A winch's crank turns its pinion through this part. Positions are along its axis from the winch's mid-plane, right positive. Bushes support it at -48.5 to -38.5 (12 mm bore) and 34.5 to 49.5 (15 mm bore). Three hardened pinion plates fill 26.75 to 34.25; their holes are 14.25 mm round with five flats 6.13 mm from the axis. A loose brace with a 12.2 mm hole hangs at 15 to 17. The crank arm, 5 mm thick from 49.75, has a 12.1 mm hole with flats 8.65 mm apart, and a 2.5 mm washer and M12 lock nut hold it. Torque is 16 Nm, or 24 Nm at overload, when the pinion also pushes sideways with up to 3.6 kN. The shaft must stay in place with the crank off. 50,000 a year.

The diameters step up from both ends to a 14.8 mm journal, a shape that cold heading makes with little waste. The material is 23MnB4, zinc plated and left soft, because the pinion is staked on.

The plates slide on from the left over a 14.2 mm seat with five flats, up to the journal's shoulder. The seat's end is then staked into a 0.6 mm collar over them. The journal's other shoulder takes the crank arm, on two milled flats 8.5 mm apart, which run on through the M12 thread beyond. 

Both running diameters are 0.2 mm under their bores, since they are not ground and the bushes close when pressed in. A clip groove at -38, just inside the left bush, stops the shaft moving left; the pinion stops it moving right.

The worst bending is beside the pinion: 34 Nm on 11.8 mm gives 211 MPa.

CAD program (FreeCAD, mm):

```python
"""Drive shaft. The seat's end is staked into a collar over the pinion; in the blank its flats run on to blank_x."""

import math

import FreeCAD as App
import Part
from FreeCAD import Vector

WIDTH = 89
SHEET = 3
OUTER, INNER = WIDTH / 2, WIDTH / 2 - SHEET
PINION_TEETH = 10
PLATES, PLATE_T, PINION_X, PINION_TURN = 3, 2.5, 26.75, -14
CLIP_PLAY = 0.05
SHAFT_D = 12
FLATS = 8.5
SHAFT_LEFT = -50
SHAFT_RIGHT = 74
FLOAT = 0.25
SHAFT_PLAY = 0.2  # off both journals, which run as headed and plated in bushes that close when pressed in
JOURNAL_D = 15  # the pinion lies on one of its shoulders, the crank on the other
SEAT_D = 14.2
SEAT_FLAT_R = 6.1
STAKE_H = 0.6
SHAFT_CLIP, SHAFT_CLIP_PLAY = dict(groove=10, d=20, t=1.2), 0.5  # DIN 6799 10
SMALL_BUSH = dict(bore=SHAFT_D, seat=16, collar=19.5, collar_l=4, groove=15.2, ring=1, length=6)  # DIN 471 16 x 1
LARGE_BUSH = dict(bore=JOURNAL_D, seat=19, collar=22, collar_l=7, groove=18, ring=1.2, length=8)  # DIN 471 19 x 1.2
CRANK_TURN = -10.5
ARM_X = INNER + LARGE_BUSH["length"] + FLOAT
JOURNAL_X = PINION_X + PLATES * PLATE_T
SHAFT_CLIP_X = SMALL_BUSH["length"] - OUTER + SHAFT_CLIP_PLAY


def turned(profile):
    """A solid about z from (r, z) corners."""
    points = [Vector(0, r, z) for r, z in profile]
    face = Part.Face(Part.makePolygon(points + points[:1]))
    return face.revolve(Vector(0, 0, 0), Vector(0, 0, 1), 360)


def clip_groove(clip):
    height = clip["t"] + CLIP_PLAY
    return Part.makeCylinder(clip["d"] / 2, height).cut(Part.makeCylinder(clip["groove"] / 2, height))


def shaft_profile(seat_x):
    """Drawn with z along the shaft from the winch's mid-plane, right positive. The pinion's seat begins at seat_x."""
    r, seat, journal, end = (SHAFT_D - SHAFT_PLAY) / 2, SEAT_D / 2, (JOURNAL_D - SHAFT_PLAY) / 2, SHAFT_D / 2
    return [(0, SHAFT_LEFT), (r - 1, SHAFT_LEFT), (r, SHAFT_LEFT + 1), (r, seat_x), (seat, seat_x), (seat, JOURNAL_X),
            (journal, JOURNAL_X), (journal, ARM_X), (end, ARM_X), (end, SHAFT_RIGHT - 1.2), (end - 1.2, SHAFT_RIGHT), (0, SHAFT_RIGHT)]


blank_x = None
flats_x = blank_x or PINION_X
seat_sides = PINION_TEETH // 2

body, groove = turned(shaft_profile(blank_x or PINION_X - STAKE_H)), clip_groove(SHAFT_CLIP)

corner_r = SEAT_FLAT_R / math.cos(math.pi / seat_sides)
corners = []
for i in range(seat_sides):
    angle = math.radians(PINION_TURN - CRANK_TURN + i * 360 / seat_sides)
    corners.append(Vector(corner_r * math.cos(angle), corner_r * math.sin(angle), flats_x))
seat_core = Part.Face(Part.makePolygon(corners + corners[:1])).extrude(Vector(0, 0, JOURNAL_X - flats_x))
flats = Part.makeCylinder(JOURNAL_D, JOURNAL_X - flats_x, Vector(0, 0, flats_x)).cut(seat_core)

arm_flats = [
    Part.makeBox(SHAFT_D, SHAFT_D, SHAFT_RIGHT, Vector(-SHAFT_D / 2, y, ARM_X))
    for y in (-FLATS / 2 - SHAFT_D, FLATS / 2)
]

groove.translate(Vector(0, 0, SHAFT_CLIP_X))
result = body.cut(flats).cut(groove).cut(arm_flats[0]).cut(arm_flats[1]).removeSplitter()
Part.show(result)
```
